Each end of a focus axis has a limit switch that the user slides along the column's wall and clamps from outside. Design the piece inside that holds the switch. One design must serve both ends, turned over. Datum: the clamp screw's axis at the wall's inner face.

The slot in the wall is 5.2 wide and 23.2 long overall. An M4 thumb screw comes through it and reaches 5.7 mm past the inner face. The carrier mustn't turn when clamped, and needs at least 11 mm of adjustment; at its outer end the screw's centre stands 2 mm from the slot's end.

The switch is 18.5 long, 6.5 high and 5.3 thick, with holes 13 apart, 3.3 from its back. Its back sits 6.5 mm from the wall, and its plunger points away from it on the datum axis. On one side of the axis there is only 6 mm of room.

Clamping is by hand. 240 a year.

The carrier is a small L of milled 6061-T6. Its plate, 12 x 22 mm, lies on the wall and is 6.5 mm thick. That puts the switch's back where it belongs, and the thumb screw's tip stays inside the M4 thread without touching the switch.

A pressed 5 mm pin, 7 mm along the slot from the screw, runs in the 5.2 mm slot and stops the carrier turning. Screw and pin together take up 7 + 2 + 2.5 = 11.5 of the slot's 23.2 mm, which leaves 11.7 mm of adjustment.

An ear 4.85 mm thick stands up beside the switch, with two M3 threads 13 mm apart. It is on the side with more room; the other side reaches only 4.5 mm from the axis. The plunger lies in line with the clamp screw, so the same piece works either way up.

CAD program (CadQuery, mm):

```python
"""Switch carrier."""

import cadquery as cq

SIDES = (-1, 1)
LEAD_IN = 0.3
PIN_PRESS = 0.02  # holes for pressed m6 pins are reamed so much under size
THUMB_THREAD = 4
PIN_D = 5
PIN_Z = 7
CARRIER_T, CARRIER_YS, CARRIER_ZS, CARRIER_EAR = 6.5, (-7.5, 4.5), (-10, 12), 6.5
SWITCH_T = 5.3
SWITCH_HOLES = 13
SWITCH_HOLE_X = 3.3

SWITCH_TAPS = [(-CARRIER_T - SWITCH_HOLE_X, s * SWITCH_HOLES / 2) for s in SIDES]

carrier = (
    cq.Workplane("XY", origin=(0, 0, CARRIER_ZS[0]))
    .polyline([
        (0, CARRIER_YS[0]),
        (0, CARRIER_YS[1]),
        (-CARRIER_T, CARRIER_YS[1]),
        (-CARRIER_T, -SWITCH_T / 2),
        (-CARRIER_T - CARRIER_EAR, -SWITCH_T / 2),
        (-CARRIER_T - CARRIER_EAR, CARRIER_YS[0]),
    ])
    .close()
    .extrude(CARRIER_ZS[1] - CARRIER_ZS[0])
)

carrier = carrier.faces(">X").workplane(origin=(0, 0, 0)).hole(THUMB_THREAD)

# Reamed or bored holes with a lead-in.
carrier = (
    carrier.faces(">X").workplane(origin=(0, 0, PIN_Z))
    .cskHole(PIN_D - PIN_PRESS, PIN_D - PIN_PRESS + 2 * LEAD_IN, 90)
)

carrier = (
    carrier.faces("<Y").workplane(origin=(0, 0, 0))
    .pushPoints(SWITCH_TAPS)
    .hole(3)
)

result = carrier
```
